This is the bottom of a toy robot's box head, and also the surface by which the head is pushed from side to side. Datum: the floor's centre.

Above it stand four walls of 2.5 mm sheet, each with one tab 5 mm wide in the middle of its lower edge. The mid-planes of face and back are 13 mm in front and behind; those of the sides are 19 mm left and right. Face and back are 44 mm wide. From below comes the neck, a plate standing fore and aft with a tab 14 mm long and 2.5 mm thick.

At each step a shoulder cap rises under one side and tips the head; at the end of the push its inner edge bears 20 mm out from the centre. At 25° of tilt the low edge must stay inside the legs, 26.7 mm from the robot's middle; the tilt axis is 6.5 mm below your underside. The head weighs 14 g and may be used to lift the robot, 1.6 N. Joints are pressed by hand. 20,000 a year.

The sideways size is the one that matters. At the end of its push the cap bears 20 mm from the centre, so the floor has to go further than that. At 22 mm, 44 mm overall, the cap stays under it. Fully tilted, the upper corner of its low edge comes to 22 × cos 25° + (6.5 + 2.5) × sin 25° = 23.7 mm, 3 mm clear of the legs. It is also flush with the ends of face and back.

Fore and aft I make it 32 mm, which leaves 1.8 mm of wood outside the wall slots. That is thin, but the tabs are only 5 mm wide and the load is small.

The neck's slot lies in the centre, lengthwise. All five slots are 0.08 mm narrower than the sheet and 0.2 mm shorter than their tabs, with bowed ends, so the tab corners bite and hold without glue. One laser cut in 2.5 mm plywood makes the piece; the underside stays plain for the caps.

The model, in build123d:

```python
"""Head floor."""

from build123d import *

PLY = 2.5  # set to the measured thickness of each batch, so that the slots keep their grip
GRIP = 0.08  # a slot is this much narrower than the sheet that is pressed into it
BITE = 0.2  # its sides are this much shorter than the tab, whose corners crush into the bowed ends and hold on thin sheet too
SLOT_BOW = 0.5
SMALL_TAB = 5
NECK_TAB = 14
HEAD_D = 32
HEAD_W = 44
HEAD_R = 0.5
FACE_X, CHEEK_Y = 13, 19


def mortise(tab, turned=False):
    """The slot for a tab: tight on the sheet and on the tab's corners, with bowed ends."""
    x, y = (tab - BITE) / 2, (PLY - GRIP) / 2
    with BuildSketch() as slot:
        with BuildLine():
            Line((-x, -y), (x, -y))
            ThreePointArc((x, -y), (x + SLOT_BOW, 0), (x, y))
            Line((x, y), (-x, y))
            ThreePointArc((-x, y), (-x - SLOT_BOW, 0), (-x, -y))
        make_face()
    return slot.sketch.rotate(Axis.Z, 90 if turned else 0)


def head_lid():
    """The outline of the head's top and floor, with a slot for each wall."""
    with BuildSketch() as lid:
        RectangleRounded(HEAD_D, HEAD_W, HEAD_R)
        with GridLocations(2 * FACE_X, 0, 2, 1):
            add(mortise(SMALL_TAB, turned=True), mode=Mode.SUBTRACT)
        with GridLocations(0, 2 * CHEEK_Y, 1, 2):
            add(mortise(SMALL_TAB), mode=Mode.SUBTRACT)
    return lid.sketch


with BuildPart() as floor:
    extrude(head_lid(), amount=PLY / 2, both=True)
    extrude(mortise(NECK_TAB), amount=PLY, both=True, mode=Mode.SUBTRACT)

result = floor.part
```
